On a mower's nose, each of the two charging plates needs a surround that holds it off the black shell and protects its edges when the mower runs into things; 40,000 a year, out in sun and rain. The shell offers a flat seat of 53 x 24 mm with 4 mm corners, which is the datum, and the plate is 46 x 17 x 1 mm with 2 mm corners and two M3 studs 34 mm apart that pass through the shell to nuts. A spring leaf 10 mm wide from the charging base presses on the plate with about 2 N and slides a little, at 29.4 V and 1.8 A.

The leaf must touch metal and never ride on plastic, so the plate has to stand proud while its edges stay covered. The frame's floor is 2.5 mm thick and its border rises to 3.0 mm. The 1 mm plate therefore lies half sunk, with 0.5 mm above the border.

At its foot the frame measures 52 x 23 mm, which leaves 0.5 mm all round on the seat. The border is about 2.6 mm wide. Its outer wall leans 3° to leave the mould, which is too steep for obstacles to slide off: the border takes their knocks in place of the plate's edge, all but the top 0.5 mm. The pocket leaves the plate roughly 0.2 mm a side.

The studs pass through two 3.4 mm holes and clamp plate, frame and shell together, so the frame needs no fixing of its own. ASA keeps its colour in the sun and insulates. The shape has no undercut: a plain two-part mould that parts at the underside makes it.

The part in CadQuery (millimetres):

```python
"""Plate frame."""

import math
import cadquery as cq

DRAFT = 1.0
PLATE_W, PLATE_H, PLATE_T, PLATE_SCREW = 46, 17, 1, 17  # charging plates on the nose
FRAME_T = 2.5


def lean(height, degrees=DRAFT):
    """How far a drafted wall moves over that height."""
    return height * math.tan(math.radians(degrees))


def pad(w, l, z0, z1, r=1.0, draft=DRAFT):
    """A block with round corners, w by l at z0, that narrows toward z1."""
    less = lean(abs(z1 - z0), draft)
    sections = [
        cq.Sketch()
        .rect(w - 2 * k, l - 2 * k)
        .vertices()
        .fillet(r - k)
        .reset()
        .moved(cq.Location(cq.Vector(0, 0, z)))
        for z, k in ((z0, 0), (z1, less))
    ]
    return cq.Workplane("XY").placeSketch(*sections).loft(ruled=True)


frame = (
    pad(PLATE_W + 6, PLATE_H + 6, 0, FRAME_T + PLATE_T / 2, 4, 3)  # the plate stands proud of it
    .cut(pad(PLATE_W + 0.6, PLATE_H + 0.6, 5, FRAME_T, 2.2, 2))
    .faces("<Z")
    .workplane(origin=(0, 0, 0))
    .pushPoints([(PLATE_SCREW, 0), (-PLATE_SCREW, 0)])
    .hole(3.4)
)

result = frame
```
